Four upright posts hold the panels and lid of a feeder's sound hood. One shape must serve all four.

- It stands on an 8 mm deck with two 5.5 mm holes, 28.3 mm apart on a diagonal through the post's middle.
- The lid's underside lies 458 mm above the deck. Three posts carry it, each at a point above one of those holes, through a 3 mm cap and a 7 mm spacer.
- Panels end about 20 mm from the post's middle. Only the side panel's far edge goes 4 mm into the rear post, in a rubber channel made for a 5 mm slot, 10 mm off the middle of the face.
- The panels' latch hooks have claws 18 mm wide. They need an undercut edge 12.5 mm from the middle of a face, 62 and 410 mm above the deck, and pull with about 30 N.
- Sensor brackets and cable ties must fix at any height.
- A 300 N lean on the lid puts 100 N on each of its three posts.
- We need 400 a year.

Hooks, brackets and cable ties all need something to grip along the post's height, so I use slotted profile. A 40 × 40 section with two 5 mm slots in each face has them 10 mm off the middle. Their outer edges therefore lie at 12.5 mm, where the hooks pull. A single 8.2 mm slot down the middle would end at 4.1 mm. The side panel's rubber channel fits one of the same slots.

The post is 448 mm long, which leaves 10 mm under the lid for cap and spacer. It is sawn from 6063-T6 and anodised.

Two of the profile's four small cores, on a diagonal, are tapped M5 to 16 mm at both ends. They match the deck's holes and also take the lid's screw, so no bracket is needed.

A lean gives 100 N × 458 mm = 46 N m at the foot. If the screw farther from the tipping edge holds alone, at 30 mm, it pulls with 1.5 kN, which an M5 screw carries.

CAD program (CadQuery, mm):

```python
"""Post."""

import cadquery as cq

mouth, lip, wide, knee, floor, core = 5, 1.8, 11.5, 3.1, 6.35, 4.3  # slot I5
POST_TAP = 16
POST = 40
POST_L = 448
POST_CORES = [(POST / 4, POST / 4), (-POST / 4, -POST / 4)]
grid = POST / 2

half = [(mouth / 2, 0), (mouth / 2, -lip), (wide / 2, -lip), (wide / 2, -knee), (wide / 2 - floor + knee, -floor)]
slot = [(-x, y) for x, y in half] + half[::-1]
web = wide / 2 - 0.075 * grid - 1.5
quarter = [(floor, POST / 2 - 0.35 * grid), (web, POST / 2 - 0.225 * grid), (web, POST / 2 - lip)]
upper = quarter + [(-x, y) for x, y in quarter[::-1]]


def on_mouth(edge):
    """Whether an upright edge is a lip of a slot on the outer faces."""
    x, y = abs(edge.Center().x), abs(edge.Center().y)
    return max(x, y) > POST / 2 - 0.01 and min(x, y) < POST / 2 - grid / 4


# The section of a slotted aluminium profile
post = cq.Workplane("XY").rect(POST, POST).extrude(POST_L).edges("|Z").fillet(grid / 10)

groove = cq.Workplane("XY").polyline(slot).close().extrude(POST_L)
for turn in (0, 90, 180, 270):
    for x in (-grid / 2, grid / 2):
        post = post.cut(groove.translate((x, POST / 2, 0)).rotate((0, 0, 0), (0, 0, 1), turn))
post = post.edges("|Z").filter(on_mouth).fillet(grid / 50)

post = post.cut(cq.Workplane("XY").rarray(grid, grid, 2, 2).circle(core / 2).extrude(POST_L))

hollow = cq.Workplane("XY").polyline(upper + [(-x, -y) for x, y in upper]).close().extrude(POST_L)
for turn in (0, 90):
    post = post.cut(hollow.rotate((0, 0, 0), (0, 0, 1), turn))

# Tapped holes in both ends
taps = cq.Workplane("XY").pushPoints(POST_CORES).circle(5 / 2).extrude(POST_TAP)
post = post.cut(taps).cut(taps.translate((0, 0, POST_L - POST_TAP)))

result = post
```
